This bracket joins a robot's tool flange to the upright of a laser head's height slide. Datum: nozzle tip; x forward, z up.

The flange follows ISO 9409-1-50-4-M6. Its centre is at x -198, z 182, and it looks forward and down at 45°. A centring ring, 31.5 mm across, stands 4.5 mm out of it, and a 6 mm dowel sits on the 25 mm radius, towards the upper edge.

The upright is 44 mm wide. Its back is at x -110 and its right side at y -22. In that side are a 6 mm dowel at x -105, z 157, and M5 threads at z 146 and 168. Slide and head must come off as one, by screws from the side.

Allow 200 N at the beam, x 0, for 10 kg in motion. 300 a year.

The upright needs a firm corner to sit in, and the flange a slanted pad. One piece of 6061-T6, milled from a block 56 mm wide, gives both without a joint.

A level web, 18 mm thick, leads from the pad to the upright. Two slanted holes, through which a key reaches the upper flange screws, leave 34 mm of its width. There, 148 mm from the beam, 200 N gives 30 N m: 30,000 / (34 × 18² / 6) = 16 MPa. Hollows of 10 mm radius ease the corners.

At the front, a face at x -110 backs the upright, and a cheek 6 mm thick lies along its right side. Dowel and two M5 screws pass through the cheek, so slide and head come off sideways together while the bracket stays on the robot.

The pad has a recess 5 mm deep for the centring ring and a reamed hole for the dowel. Its four M6 heads are sunk to seats 12 mm from the flange.

CAD program (CadQuery, mm):

```python
"""Slide foot."""

import math
import cadquery as cq

CLEAR = {5: 5.5, 6: 6.6}
SINK = {6: 11}

FLANGE_PILOT = 31.5
TOOL_FACE = cq.Plane(origin=(-198, 0, 182), xDir=(0, 1, 0), normal=(1, 0, -1))
BRACKET_WIDE, BRACKET_SCREW_SEAT = 56, 12
BRACKET_FACE = cq.Plane(origin=(-198, 0, 182), xDir=(0, 1, 0), normal=(-1, 0, 1))
SLIM_BACK = -110
SLIM_FRONT = -58
SLIM_WIDE = 44
SLIM_BOTTOM = 118
SLIM_TOP = 285
FOOT = [(-222, 158), (-174, 206), (-167, 199), (-167, 166), (-126, 166), (-112, 175), (-99, 175), (-99, 139), (-112, 139), (-126, 148), (-212, 148)]
FOOT_HOLLOWS, FOOT_DOWEL = (3, 4, 9), (SLIM_BACK + 5, 157)
FOOT_SCREWS = [(FOOT_DOWEL[0], FOOT_DOWEL[1] + z) for z in (-11, 11)]  # from the right side, through the foot's cheek

hollows = [FOOT[k] for k in FOOT_HOLLOWS]
foot = (
    cq.Workplane("XZ")
    .polyline(FOOT)
    .close()
    .extrude(BRACKET_WIDE / 2, both=True)
    .edges("|Y")
    .filter(lambda e: (round(e.Center().x), round(e.Center().z)) in hollows)
    .fillet(10)
)

# Room for the slide beside the cheek
room = (
    cq.Workplane("XY")
    .box(SLIM_FRONT - SLIM_BACK, (SLIM_WIDE + BRACKET_WIDE) / 2, SLIM_TOP - SLIM_BOTTOM, centered=False)
    .translate((SLIM_BACK, -SLIM_WIDE / 2, SLIM_BOTTOM))
)
foot = foot.cut(room)

# Flange screws, with room for the heads and the key behind them
foot = (
    foot.copyWorkplane(cq.Workplane(TOOL_FACE).workplane(offset=90))
    .polarArray(25, 45, 360, 4)
    .cboreHole(CLEAR[6], SINK[6], 90 - BRACKET_SCREW_SEAT, depth=91)
)

# Flange pilot
foot = foot.copyWorkplane(cq.Workplane(BRACKET_FACE)).circle(FLANGE_PILOT / 2).cutBlind(-5)

# Flange dowel: a reamed hole with the drill's point below it
r = 6.03 / 2
drill = r - 0.04
across = 25 * math.sqrt(0.5)
dowel = (
    cq.Workplane(cq.Plane(origin=(-198 + across, 0, 182 + across), xDir=(0, 1, 0), normal=(1, 0, 1)))
    .polyline([(0, 0.01), (r, 0.01), (r, -9), (drill, -9), (drill, -9.95), (0, -10 - 0.6 * (drill - 0.06))])
    .close()
    .revolve(360, (0, 0), (0, 1))
)
foot = foot.cut(dowel)

# Screws and dowel through the cheek
cheek = cq.Workplane("XZ", origin=(0, -BRACKET_WIDE / 2, 0))
foot = foot.copyWorkplane(cheek).pushPoints(FOOT_SCREWS).hole(CLEAR[5], 6.01)
foot = foot.copyWorkplane(cheek).pushPoints([FOOT_DOWEL]).hole(6.02, 6.95)

result = foot
```
